The wheels that carry a pallet shuttle along its lane sit just outside this plate. y is from its middle, z from the cross aisle's rail, on which the shuttle stands with these wheels raised.

Four axles run in 25 × 62 × 17 bearings with a snap ring, 67.7 across and ending 4.98 from the bearing's inner face, at y ±130.4 and ±319.6, z 89.5. Beside a rail gap one bearing brings 7.8 kN. A drive shaft needs a 25 × 47 × 12 bearing, held fast, at z 79.6, and y 225 or −225 depending on the side. An inner plate stands 44 mm away on spacers with 18 mm spigots at y ±68, z 77 and ±318, z 146. End walls have tongues 15 × 50 at y ±376.5, from z 60 up. Two chain tension rollers, M10, start 28 mm to either side of the shaft, at z 134, and need 12.5 mm of travel down toward their chains. Corner plates meet the ends at y ±520; the skin's top lies on z 183. Each guide roller's block hangs on two M6 screws, at y ±479 and ±501, z 65; side buffers take M6 screws at y ±410, z 116. Two M8 lifting eyes screw into the top edge at y ±330; four of them lift the 195 kg shuttle. Sensor and skin fixings are listed apart. Make one design for both sides, 200 a year.

This plate is bearing housing and sensor rail in one, 1,040 long and 15 thick. Aluminium 6061-T6 keeps the mass down, and the stress is modest: 7.8 kN on 62 × 10 mm of bore is 13 MPa.

After laser cutting, all bearing seats are bored in one set-up. The wheel bearings slide into plain bores, and their snap rings bear on the floor of a recess 70 wide and 5 deep, so no cover is needed to keep an axle from moving outward. The shaft's seats are press fits and lie at both y 225 and −225, which lets one plate serve either side. The tension rollers' slots are mirrored for the same reason.

The end walls' tongues rest on the lower edges of their slots, with 0.3 mm of play at each side and 0.6 above. The weight thus bypasses the screws. Edges are broken on both faces.

The model, in FreeCAD:

```python
"""Side plate, lying on its outer face: X is y along the plate, and Y is the height z.

The constants' y is the shuttle's own for the right side, where X runs against it; the left side's fittings are the same, turned half round."""

import math
import FreeCAD as App
import Part
from FreeCAD import Vector

HEIGHT = 178
SKIN_TOP = 186
SEAM_Y = 470
TOP_T = 3
TOP_SCREW_Y = (481, 511)
BUFFER_Z = 116
SIDE_BUFFER_Y = 410
SIDE_LASER_Y = -225
SIDE_LASER_Z = 122
SIDE_BRACKET_SCREWS = 18
EYE_SIZE, EYE_HOLES, EYE_HOLE_BACK = (12, 32, 22), 25.4, 18
LEDGE_EYE_Y = 95
LEDGE_EYE_Z = 171
STANDOFFS = [(-420, 66), (-280, 160), (-198, 64), (0, 160), (198, 64), (280, 160), (420, 66)]  # y, z of the side skin's screws
DECK_TOP = 205
STRIP_HOLE_Y = 330
LANE_WHEEL_D = 125
LEAD_IN = 0.5
BEARING_D = 47
BEARING_W = 12
SHOULDER_D = 41
BEARING_SEAT = BEARING_D - 0.035  # for the long shafts' bearings: a press fit that lasts in warm aluminium
WHEEL_BEARING_D = 62
SNAP_RECESS = 70
SNAP_DEEP = 5
PLATE_T, BAY = 15, 44  # bearing plates, and the chain bay between two of them
CHAIN_PITCH = 12.7
LINKS = 30
TEETH = 15
LINK_H = 11.8
CHAIN_RUN, CHAIN_SLACK = (LINKS - TEETH) / 2, 0.15  # pitches in a straight run; the centres are short by the slack
CENTRES = CHAIN_RUN * CHAIN_PITCH - CHAIN_SLACK
CHAIN_R = CHAIN_PITCH / 2 / math.sin(math.pi / TEETH)
SPIGOT_D = 18
SPIGOT_L = 4
TENSION_D = 30
TENSION_SLOT, TENSION_HANDS = 11, (-1, 1)  # the rollers of a wheel pair lie above their chains
LONG_SLOT, SHORT_SLOT = (41.5, 18), (33.6, 12.5)  # place along the run, and travel: they take up 2 % of wear, and 1 % between the lane wheels


def reach(start, angle, distance=CENTRES):
    """The axle that a chain reaches from start."""
    return start[0] + distance * math.cos(math.radians(angle)), start[1] + distance * math.sin(math.radians(angle))


def tension_at(start, angle, hand, slot=LONG_SLOT, taken_up=0):
    """The axis of that chain's tension roller, to its left (1) or right (-1)."""
    return reach(reach(start, angle, slot[0]), angle + 90 * hand, CHAIN_R + (LINK_H + TENSION_D) / 2 - taken_up)


CROSS_BAY_Y = 449
PAIR_Y = 225
LANE_CHAINS = (174, 6)
LANE_Z = DECK_TOP - HEIGHT + LANE_WHEEL_D / 2
LANE_SHAFT = (-PAIR_Y, LANE_Z - reach((0, 0), LANE_CHAINS[0])[1])
LANE_WHEELS = [side * reach(LANE_SHAFT, a)[0] for side in (1, -1) for a in LANE_CHAINS]
LANE_PILLARS = [(-318, 146), (-68, 77), (68, 77), (318, 146)]
ROLLER_BLOCK_H = 20
LANE_BLOCK = dict(z=55, width=50, span=(470, 510), stud=(35, 490), screws=(479, 501))  # the rollers stay 8 above the lane rail
GUIDE_ROOM = 28
FRAME_LOW = 38
WALL_T = 15
INNER_PLATE_Y = CROSS_BAY_Y - BAY / 2 - PLATE_T
WALL_OUT = INNER_PLATE_Y - GUIDE_ROOM
WALL_IN = WALL_OUT - WALL_T
TENON_Z, TENON_H, TENON_PLAY, WALL_END_SCREWS_Z = 85, 50, 0.3, (130, 170)
CORNER_Y = 520
CORNER_SCREWS_Z = (82, 150)
BEARER_W = 15
BATTERY_SCREWS = 160
CHARGER_Z = 121
CHARGER_SCREWS = 110
ANTENNA_Z = 48
CASES = {"Servo drive": (132, 95, 34, 141, 70), "PLC": (110, 76, 55, 119, 60), "Safety relay": (76, 22.5, 55, 85, 0), "Radio": (76, 56, 28, 85, 0),
         "Code reader": (46, 46, 48, 55, 0), "Loom box": (68, 30, 18, 82, 0), "Fuse holder": (62, 30, 30, 71, 0), "Contactor": (50, 50, 50, 59, 36),
         "Distribution block": (50, 70, 32, 59, 0), "Converter": (66, 60, 28, 75, 44), "Antenna": (41, 18, 14, 50, 0),
         "Junction box": (68, 30, 22, 77, 0), "Rescue socket": (16, 14, 18, 27, 0), "Battery socket": (120, BEARER_W, 36, BATTERY_SCREWS, 0),
         "Power relay": (45, 36, 24, 54, 0), "Dynamic brake": (70, 50, 45, 79, 36)}
END_BOX_AT, END_WAY = (-485, 123), (436, 462, 148, 170)  # y, z of an end box, which looks inward through the side plate, and the cable way beside it
LOOM_HIGH = 174
LOOM_LOW = 146
CLIP_ARM = 12
CLIPS = [(-185, LOOM_HIGH, -1), (-395, LOOM_LOW, 1)]  # y and z of their P-clips, whose screws lie below (-1) or above (1)
PITCH = {3: 0.5, 4: 0.7, 5: 0.8, 6: 1, 8: 1.25, 10: 1.5}
CLEAR = {3: 3.4, 4: 4.5, 5: 5.5, 6: 6.6, 8: 9, 10: 11}


def grid(dx, dy, x=0, y=0):
    """The corners of a rectangle about x, y; two points if one side is 0."""
    return sorted({(x + a * dx / 2, y + b * dy / 2) for a in (-1, 1) for b in (-1, 1)})


def both(points):
    """Points and their mirror images across x = 0."""
    return sorted({(side * p[0], *p[1:]) for p in points for side in (-1, 1)})


def on(z, points, way=1):
    """Places on the face at height z, which looks up or down."""
    return [(Vector(*p, z), Vector(0, 0, way)) for p in points]


def facing(way, points):
    """Places on a face that looks along way."""
    return [(Vector(*p), Vector(*way)) for p in points]


def drill(shape, places, d, depth=20):
    return shape.cut([Part.makeCylinder(d / 2, depth, p, way * -1) for p, way in places])


def seat(shape, places, d, depth):
    """A bore with a lead-in at its mouth."""
    shape = drill(shape, places, d, depth)
    return shape.cut([Part.makeCone(d / 2 + LEAD_IN, d / 2, LEAD_IN, p, way * -1) for p, way in places])


def countersink(shape, places, m, depth=20):
    """For an ISO 10642 screw."""
    shape = drill(shape, places, CLEAR[m], depth)
    return shape.cut([Part.makeCone(1.12 * m, m / 2, 0.62 * m, p, way * -1) for p, way in places])


def tap(shape, places, m, depth):
    """A blind thread, drilled three pitches deeper."""
    shape = drill(shape, places, m, depth)
    return drill(shape, places, m - PITCH[m], depth + 3 * PITCH[m])


def symmetric(half):
    return [*half, *[(-x, y) for x, y in reversed(half)]]


def window(x0, x1, y0, y1, r=8):
    box = Part.makeBox(abs(x1 - x0), y1 - y0, PLATE_T, Vector(min(x0, x1), y0, 0))
    return box.makeFillet(r, [e for e in box.Edges if e.BoundBox.ZLength > 1])


def tension_slot(start, angle, hand, side=1, slot=LONG_SLOT):
    """Side -1 gives its mirror image."""
    a, b = [Vector(side * x, z, 0) for x, z in (tension_at(start, angle, hand, slot, taken_up) for taken_up in (-1, slot[1]))]
    along = (b - a).normalize() * (TENSION_SLOT / 2)
    across = Vector(-along.y, along.x, 0)
    wire = Part.Wire([
        Part.LineSegment(a - across, b - across).toShape(),
        Part.Arc(b - across, b + along, b + across).toShape(),
        Part.LineSegment(b + across, a + across).toShape(),
        Part.Arc(a + across, a - along, a - across).toShape(),
    ])
    return Part.Face(wire).extrude(Vector(0, 0, PLATE_T))


def bearing_seats(shape, points, d):
    """Seats for 6005 bearings in a plate's bay side; each shoulder touches the outer ring only."""
    shape = drill(shape, on(PLATE_T, points), SHOULDER_D)
    return seat(shape, on(PLATE_T, points), d, BEARING_W)


def wheel_bearing_seats(shape, points):
    """Plain bores for 6305 bearings; the snap ring bears on the floor of a recess in the bay side."""
    shape = drill(shape, on(PLATE_T, points), SNAP_RECESS, SNAP_DEEP)
    return seat(shape, on(PLATE_T - SNAP_DEEP, points), WHEEL_BEARING_D, PLATE_T)


def tension_slots(shaft, chains, slot):
    return [tension_slot(shaft, angle, hand, side, slot) for side in (-1, 1) for angle, hand in zip(chains, TENSION_HANDS)]


def pillar_seats(shape, points, spigot=SPIGOT_D, m=10):
    shape = seat(shape, on(PLATE_T, points), spigot, SPIGOT_L + 0.5)
    return countersink(shape, on(0, points, -1), m)


LANE_SEATS = [(y, LANE_Z) for y in LANE_WHEELS]

top, (box_y, box_z), (box_l, box_w, _, box_screws, _) = SKIN_TOP - TOP_T, END_BOX_AT, CASES["Loom box"]
corners = [Vector(x, y, 0) for x, y in symmetric([(SEAM_Y - 20, FRAME_LOW), (SEAM_Y, LANE_BLOCK["z"]), (CORNER_Y, LANE_BLOCK["z"]), (CORNER_Y, top)])]
plate = Part.Face(Part.makePolygon(corners + corners[:1])).extrude(Vector(0, 0, PLATE_T))

openings = [window(-44, 44, 62, 150), *tension_slots(LANE_SHAFT, LANE_CHAINS, SHORT_SLOT)]
for side in (-1, 1):
    openings.append(window(side * 66, side * 170, 135, 155))
    openings.append(window(side * 208, side * 242, 146, 170))
    openings.append(window(side * END_WAY[0], side * END_WAY[1], *END_WAY[2:], 4))
    openings.append(window(side * box_y - box_w / 2 - 1, side * box_y + box_w / 2 + 1, box_z - box_l / 2 - 1, box_z + box_l / 2 + 1, 4))
    tenon_w, tenon_h = WALL_T + 2 * TENON_PLAY, TENON_H + 2 * TENON_PLAY
    openings.append(Part.makeBox(tenon_w, tenon_h, PLATE_T, Vector(side * (WALL_IN + WALL_T / 2) - tenon_w / 2, TENON_Z + TENON_PLAY - tenon_h / 2, 0)))  # the end wall's tenon bears on its lower edge
plate = plate.cut(openings)

plate = wheel_bearing_seats(plate, LANE_SEATS)
plate = bearing_seats(plate, both([LANE_SHAFT]), BEARING_SEAT)
plate = pillar_seats(plate, LANE_PILLARS)
plate = drill(plate, on(PLATE_T, both([(WALL_IN + WALL_T / 2, z) for z in WALL_END_SCREWS_Z])), CLEAR[5])
plate = drill(plate, on(PLATE_T, both([(y, LANE_BLOCK["z"] + ROLLER_BLOCK_H / 2) for y in LANE_BLOCK["screws"]])), CLEAR[6])
plate = drill(plate, on(PLATE_T, [*STANDOFFS, *both([(SIDE_BUFFER_Y, BUFFER_Z), (CHARGER_SCREWS / 2, CHARGER_Z)])]), 6)
plate = drill(plate, on(PLATE_T, grid(CASES["Antenna"][3], 0, 0, ANTENNA_Z) + grid(0, box_screws, -box_y, box_z) + grid(SIDE_BRACKET_SCREWS, 0, -SIDE_LASER_Y, SIDE_LASER_Z)), 4)
plate = drill(plate, on(PLATE_T, [(-y, z + way * CLIP_ARM) for y, z, way in CLIPS]), 4)
plate = drill(plate, on(PLATE_T, both(grid(EYE_HOLES, 0, LEDGE_EYE_Y, LEDGE_EYE_Z + EYE_SIZE[2] / 2 - EYE_HOLE_BACK))), 3)
plate = tap(plate, facing((0, 1, 0), both([(y, top, PLATE_T / 2) for y in TOP_SCREW_Y])), 4, 9)
plate = tap(plate, facing((0, 1, 0), both([(STRIP_HOLE_Y, top, PLATE_T / 2)])), 8, 20)  # for lifting eyes
for side in (-1, 1):
    plate = tap(plate, facing((side, 0, 0), [(side * CORNER_Y, z, PLATE_T / 2) for z in CORNER_SCREWS_Z]), 6, 12)

result = plate.removeSplitter()
Part.show(result)
```
